- A removable pivot for the flat link that bends the tip of a prosthetic thumb.
- Datum: the outer face of an aluminium cheek, 3.9 mm thick, with an M2 thread through it. A moving part runs behind the cheek, so nothing may come out there.
- The link is 1.5 mm thick with a 2.7 mm hole, and runs 0.2 mm off the face. It must turn freely with the pivot tightened.
- Load: 205 N sideways from the link, in either direction.
- A soft cover lies 4 mm from the face.
- Service staff undo it from outside with a hexagon key.
- Some sweat and dirt. 100 a year.

The pivot has to be tight in the cheek and loose in the link, which calls for a shoulder screw. Its journal is 2.65 mm across and 1.8 mm long, so it seats on the cheek and leaves the link 0.05 mm of play in its hole and 0.3 mm along the axis.

The link pushes 0.95 mm off the face, which tips the shoulder with 205 × 0.95 = 195 N mm. If friction takes none of the push, it passes through the 1.5 mm relief behind the shoulder to the thread, 1.1 mm in. That bends the relief with 205 × 1.1 / 2 = 113 N mm, which the shoulder must hold too. Its seat is a ring from 2 to 2.65 mm across, and one edge lifts once the load acts more than (2.65² + 2²) / (8 × 2.65) = 0.52 mm off centre. So the thread must pull with at least 308 / 0.52 = 590 N. A torque of 0.25 N m gives about 0.25 / (0.2 × 0.002) = 625 N. The link's turning could work the stud loose, so its thread gets a dry locking patch, and the torque is counted on top of the patch's drag.

The weakest section is the relief. It has 116 MPa of shear, but the pull puts 354 MPa on it and the bending 340 MPa, and with the twist of tightening that makes some 770 MPa. Quenched and tempered 42CrMo4 yields at 900 MPa in bar this thin. It holds, but with little to spare, so the stud is tightened with a torque driver.

The M2 end is 3.6 mm long and stops 0.3 mm short of the cheek's back. A head 3.8 mm across and 1.2 mm high keeps the link on, 3 mm from the face in all. It is turned from bar, with a broached 1.3 mm hexagon, then nickel-plated against sweat.

The model, in build123d:

```python
"""Link stud. A shoulder screw, M2, with a hexagon socket."""

import math
from build123d import *

EDGE = 0.3
STUD, STUD_SOCKET, STUD_RELIEF = (3.8, 1.2, 1.8, 3.6), (1.3, 1), (1.5, 1.1)  # head, its height, journal, length behind the shoulder with the relief; key, depth; the relief's diameter, width
STUD_D = 2.65
STUD_OUTSIDE = [(STUD[0] / 2, -STUD[2] - STUD[1]), (STUD[0] / 2, -STUD[2]), (STUD_D / 2, -STUD[2]), (STUD_D / 2, 0), (STUD_RELIEF[0] / 2, 0), (STUD_RELIEF[0] / 2, STUD_RELIEF[1]),
                (1, STUD_RELIEF[1]), (1, STUD[3], EDGE)]


def polar(radius, angle):
    return Vector(radius, 0).rotate(Axis.Z, angle)


def facing(origin, way):
    """A place whose z points along way."""
    return Location(Plane(origin, z_dir=way))


def outline(corners, plane=Plane.XY):
    """A polygon on a plane; a corner with a third number is rounded to that radius."""
    with BuildSketch(mode=Mode.PRIVATE) as sketch:
        Polygon(*[corner[:2] for corner in corners], align=None)
        for x, y, radius in (corner for corner in corners if len(corner) == 3):
            fillet(sketch.vertices().sort_by_distance((x, y, 0))[0], radius)
    face = sketch.sketch.face()
    return plane * (face if face.normal_at().Z > 0 else -face)


def turned(section, mode=Mode.ADD):
    """A half section of (radius, z), revolved about z."""
    revolve(outline(chamfered(section), Plane.XZ), Axis.Z, mode=mode)


def chamfered(section):
    """The corners of a half section; one with a third number is chamfered by that much."""
    points = []
    for before, corner, after in zip(section[-1:] + section[:-1], section, section[1:] + section[:1]):
        here = Vector(corner[:2])
        ends = [here + (Vector(other[:2]) - here).normalized() * corner[2] for other in (before, after)] if len(corner) == 3 else [here]
        points += [(end.X, end.Y) for end in ends]
    return points


def rod(place, diameter, start, end, mode=Mode.ADD):
    """A cylinder along the z of a place."""
    with Locations(place * Pos(0, 0, (start + end) / 2)):
        Cylinder(diameter / 2, abs(end - start), mode=mode)


def drill(place, diameter, depth):
    rod(place, diameter, -depth, 0, Mode.SUBTRACT)


def solid_section(outside):
    return [(0, outside[0][1]), *outside, (0, outside[-1][1])]


def hexagon_section(across_flats, height):
    return outline([tuple(polar(across_flats / math.sqrt(3), 60 * k))[:2] for k in range(6)], Plane.XY.offset(height))


with BuildPart() as stud:
    turned(solid_section(STUD_OUTSIDE))
    extrude(hexagon_section(STUD_SOCKET[0], STUD_OUTSIDE[0][1]), STUD_SOCKET[1], mode=Mode.SUBTRACT)
    drill(facing((0, 0, STUD_OUTSIDE[0][1]), (0, 0, -1)), STUD_SOCKET[0], STUD_SOCKET[1] + EDGE)  # room for the broach's chips

result = stud.part
```
